Four thin leads cross from a mower's chassis to its floating shell, which shifts 5 mm each way at every bump. All four must be held at the chassis, and three of them at the shell, so that the movement doesn't reach plug or solder joint there. The same clamp serves both ends.

Zero is the face of two bosses, 6 mm across and 16.4 mm apart, with 2.3 mm pilots for 2.9 mm screws. Midway between them, set back 4.8 mm behind their faces, lies a fixed bar. It is 2.4 mm wide at its root, and its draft leaves 2.2 mm at the face that meets the leads on the chassis and 1.8 mm on the shell. The leads are 2.2 mm in diameter. They lie side by side at a pitch of 2.3 mm against that bar and cross it at right angles. A wall stands 6.5 mm from the line of the bosses.

Grip the leads without cutting them. Wet, dirty, and undone for service. Make 40,000 a year.

Grip must come from the shape, not from how hard someone turns a screw. So the clamp seats on the bosses, and a rib sets the squeeze: it rises 2.82 mm and leaves 4.8 - 2.82 = 1.98 mm to the bar. A 2.2 mm lead is pressed by a tenth of its diameter, enough to hold it without cutting the insulation.

The rib is 9.6 mm long. The four leads take 3 × 2.3 + 2.2 = 9.1 mm, and the bosses leave 10.4 between them, so it covers every lead and still fits. At 2.4 mm wide it covers the face of the bar opposite, which is 2.2 mm wide on the chassis and 1.8 mm on the shell.

The plate is a slot shape, 24.5 × 9 mm and 2.4 mm thick, with two 3.3 mm holes. Its half width of 4.5 mm stays clear of the wall.

PA6 is tough enough to be screwed down again and again. The part is moulded in a plain two-part mould.

The part in CadQuery (millimetres):

```python
"""Cable clamp."""

import cadquery as cq

THIN = 2.4
SMALL_CLEAR = 3.3
NOSE_LEAD_D = 2.2
CLAMP_SQUEEZE = 0.9  # of a lead's diameter
CLAMP_PITCH = 16.4
CLAMP_GAP = 4.8

clamp = cq.Workplane("XY").slot2D(24.5, 9).extrude(-THIN)
grip = cq.Workplane("XY").rect(9.6, THIN).extrude(CLAMP_GAP - CLAMP_SQUEEZE * NOSE_LEAD_D)  # grips the leads
holes = (
    cq.Workplane("XY")
    .pushPoints([(CLAMP_PITCH / 2, 0), (-CLAMP_PITCH / 2, 0)])
    .circle(SMALL_CLEAR / 2)
    .extrude(-THIN)
)

result = clamp.union(grip).cut(holes)
```
